- The lock under a wheelchair's seat sits too far in for a hand. This piece carries the pull from a knob at the seat's side to the sprung lock pin.
- Datum: the outer face of the lock's barrel; x runs outward.
- The pin's M6 stem stands out 10 mm from that face, through a 6.2 mm hole.
- A guide plate, 6 mm thick, has a 10.2 mm hole at x 73.5 to 79.5.
- The knob's inner face must lie at x 111. It has an M6 socket 11.5 mm deep.
- Stroke: 7 mm outward. The spring resists with about 20 N at its end.
- When released, something must stop the pin at its home position.
- Knob and rod come off to remove the seat's cover.
- 500 a year.

A 20 N pull asks for little strength; a straight, smooth slide through the guide matters more. A 10 mm steel rod fits the guide with 0.2 mm of play and is stiff over its length.

It is 111 mm long between barrel and knob. The inner end has an M6 socket 11.5 mm deep, deeper than the pin's 10 mm stem, so the stem does not bottom. The outer end steps down to a 10 mm long M6 stud, and the knob seats on the step. The thread cannot be cut right up to the step, so on a plain stud the knob would stop about 1 mm or more short of x 111. The thread therefore runs out in a relief groove next to the step, 4.4 mm in diameter and 2.5 mm wide. That leaves 7.5 mm of thread to hold the knob, more than the stud's own diameter.

The inner end face has a second job. At 10 mm it cannot enter the barrel's 6.2 mm hole, so it lands on the barrel and stops the pin at home. No separate collar is needed.

Everything lies on one axis, so the rod is turned from free-cutting bar and zinc plated. It unscrews to free the seat's cover.

The part in FreeCAD (millimetres):

```python
"""Lock rod. It is drawn along z: z = 0 is the barrel's outer face with the pin at home, and z runs outward, as x does in the brief."""

import FreeCAD as App
import Part
from FreeCAD import Vector

BREAK = 0.5
LATCH_L = 34
LATCH_STEM = 6
STEM_THREAD = 10
LOCK_KNOB = 145
LOCK_ROD_D = 10
LATCH_KNOB = (0, [(12, 6), (22, 16)]), (0, [(LATCH_STEM, STEM_THREAD + 1.5)])
STUD_RELIEF = 4.4, 2.5  # diameter, width: the stud's thread runs out in this groove, so that the knob seats on the step
LOCK_ROD = (0, [(LOCK_ROD_D, LOCK_KNOB - LATCH_L), (STUD_RELIEF[0], LOCK_KNOB - LATCH_L + STUD_RELIEF[1]), (LATCH_STEM, LOCK_KNOB - LATCH_L + STEM_THREAD)]), LATCH_KNOB[1]


def contour(steps, bore=False):
    """The points (radius, z) along a turned outside or bore, with its standing edges broken."""
    z, rows = steps
    points, way = [], 1 if bore else -1
    for k, (d, end) in enumerate(rows):
        near = [rows[j][0] if 0 <= j < len(rows) else None for j in (k - 1, k + 1)]
        first, last = (other is None or way * (other - d) >= 4 * BREAK and (d > 15 or not bore) for other in near)
        points += [(d / 2 + way * BREAK, z), (d / 2, z + BREAK)] if first else [(d / 2, z)]
        points += [(d / 2, end - BREAK), (d / 2 + way * BREAK, end)] if last else [(d / 2, end)]
        z = end
    return points


def polygon(points):
    """A face in the XZ plane through the points (radius, z)."""
    corners = [Vector(r, 0, z) for r, z in points]
    return Part.Face(Part.makePolygon(corners + corners[:1]))


def turned(sizes):
    """The half section of a turned piece; a blind bore ends flat."""
    outside, bore = sizes
    start, end = outside[0], outside[1][-1][1]
    section = polygon([(0, start), *contour(outside), (0, end)])
    if bore:
        points = contour(bore, True)
        points = points if bore[0] == start else [(points[1][0], bore[0]), *points[2:]]
        points = points if bore[1][-1][1] == end else [*points[:-2], (points[-2][0], bore[1][-1][1])]
        section = section.cut(polygon([(0, points[0][1]), *points, (0, points[-1][1])]))
    return section.Faces[0]


sizes = LOCK_ROD

result = turned(sizes).revolve(Vector(0, 0, 0), Vector(0, 0, 1), 360)
Part.show(result)
```
